- An oil damper beside a lift cylinder needs a fixed point for its lower ball joint. This part holds it.
- Base: the flat top of a horizontal beam, 40 mm square with 4 mm corner radii.
- Ball joint: 14 mm wide, centred 65 mm to the side of the beam's centre line and 12.5 mm above its top. A 2 mm washer lies behind it.
- An M10 screw, 35 mm long, comes through the ball from outside, square to the beam.
- Load: 2.8 kN on the ball if a sack is lost while the lift cylinder pushes with its full 6 bar, in the vertical plane along the beam, level or steep.
- Along the beam, stay within 15 mm of the screw's axis, because a fork opening starts at 17 mm.
- 200 a year, in a dusty room.

The ball stands out beside the beam, so the part is a short cantilever. A solid bar across the beam's top does this in one piece: S235 bright flat bar, 20 x 25 mm, sawn to 76 mm and welded down.

The bar stands on edge. Half of its 25 mm height puts the thread 12.5 mm above the beam, where the ball has to be, and its 20 mm width stays clear of the fork. It covers the whole width of the beam and ends 56 mm from the centre line, where the washer seats.

From the edge of the beam's flat to the ball is 49 mm, so 2.8 kN bends the bar with 137 N m. With a level pull, across the 20 mm width, that is about 82 MPa. A slanting pull bends the bar both ways at once, and its corner then sees up to about 105 MPa, which is less than half of what S235 yields at.

The end is tapped M10, 22 mm deep. The screw uses 19 mm of that. The drilled hole stops at 28 mm, before the beam.

The part in CadQuery (millimetres):

```python
"""Damper post. Welded across the lower beam's top; the damper's rear ball is bolted to its end, at z = 0."""

import cadquery as cq

BEAM = 40
DAMPER_END = dict(bore=10, width=14)  # rod end M10
DAMPER_OFF = 65
DAMPER_POST = (20, 25)
DAMPER_TAP = (22, 28)
DAMPER_WASHER = (20, 10.5, 2)
DAMPER_SEAT = DAMPER_OFF - DAMPER_END["width"] / 2 - DAMPER_WASHER[2]


def damper_thread():
    """M10 for a damper's bolt, down from z = 0."""
    return (
        cq.Workplane("XY")
        .circle(DAMPER_END["bore"] / 2)
        .extrude(-DAMPER_TAP[0])
        .union(cq.Workplane("XY").circle(8.5 / 2).extrude(-DAMPER_TAP[1]))
    )


DAMPER_POST_L = DAMPER_SEAT + BEAM / 2

post = (
    cq.Workplane("XY")
    .rect(*DAMPER_POST)
    .extrude(-DAMPER_POST_L)
    .cut(damper_thread())
)

result = post
```
